- Carries a robot's soldering head on the end of its tool post. The head must come off and return at the same height and angle.
- Datum: post axis; x runs backward, y sideways.
- Post: 14 mm stub, 16 mm long, below a 20 mm shoulder. A 2.5 mm hole for a locating dog enters it from +y, at half its length.
- Head plate: 8 mm thick. Its flat side lies in the plane y = 0, with M4 threads at x = −46 and −28, level with the stub's middle. A ledge on the plate, 3 mm deep, hooks under this part to square it.
- Load: about 0.6 kg of head, and 3 N sideways at the iron's tip, 180 mm below.
- Near a hot iron, indoors.
- 150 a year.

Height comes from the post's shoulder, so the bar is simply as thick as the stub is long, 16 mm, and its top stops there. A 14 mm reamed bore takes the stub. A 1.5 mm slit runs from the bore to the rear end, and one M4 screw across it closes the clamp. Three newtons at 180 mm are only 0.5 N m.

For the angle, an M4 thread enters the bore from the side, for a set screw whose dog finds the hole in the post.

In front the bar is cut back to half its 20 mm width. That leaves a flat face in the plane of the post's axis, against which the head plate lies, and the bar's milled underside squares the plate's ledge. Two M4 screws, with their heads sunk 4 mm, pull the plate on.

It is milled from aluminium: light on the wrist, and all its faces are square to one another.

The part in FreeCAD (millimetres):

```python
"""Clamp bar. z points up along the post's axis, and z = 0 lies 82 above the post's shoulder."""

import FreeCAD as App
import Part
from FreeCAD import Vector

CLEAR = {2: 2.4, 2.5: 2.9, 3: 3.4, 4: 4.5, 5: 5.5, 6: 6.6, 8: 9}
POST_STUB = 14
BAR_X, BAR_Z, BAR_HALF, BAR_SCREWS, BAR_CLAMP, BAR_SLIT = (-52, 17), (-98, -82), 10, (-46, -28), 11.5, 1.5
WAYS = {"x": Vector(1, 0, 0), "y": Vector(0, 1, 0), "z": Vector(0, 0, 1)}


def rod(axis, d, a, b, at=(0, 0, 0)):
    """A cylinder along an axis from a to b, through the point at."""
    return Part.makeCylinder(d / 2, b - a, Vector(*at) + WAYS[axis] * a, WAYS[axis])


def block(x0, x1, y0, y1, z0, z1, r=0):
    """A box whose upright edges are rounded to r."""
    box = Part.makeBox(x1 - x0, y1 - y0, z1 - z0, Vector(x0, y0, z0))
    if r:
        upright = [e for e in box.Edges if abs(e.Vertexes[0].Z - e.Vertexes[1].Z) > 0.001]
        box = box.makeFillet(r, upright)
    return box


BAR_MID = sum(BAR_Z) / 2

bar = block(*BAR_X, -BAR_HALF, BAR_HALF, *BAR_Z, 1)
bar = bar.cut(block(BAR_X[0] - 5, BAR_SCREWS[1] + 10, 0, BAR_HALF + 5, *BAR_Z, 2.2))
bar = bar.cut(rod("z", POST_STUB, *BAR_Z))
bar = bar.cut(block(0, BAR_X[1], -BAR_SLIT / 2, BAR_SLIT / 2, *BAR_Z))
for x in (*BAR_SCREWS, BAR_CLAMP):
    bar = bar.cut(rod("y", CLEAR[4], -BAR_HALF, 0, (x, 0, BAR_MID)))
    bar = bar.cut(rod("y", 7.5, -BAR_HALF, 4 - BAR_HALF, (x, 0, BAR_MID)))
for x in (BAR_CLAMP, 0):
    bar = bar.cut(rod("y", 4, 0, BAR_HALF, (x, 0, BAR_MID)))

result = bar.removeSplitter()
Part.show(result)
```
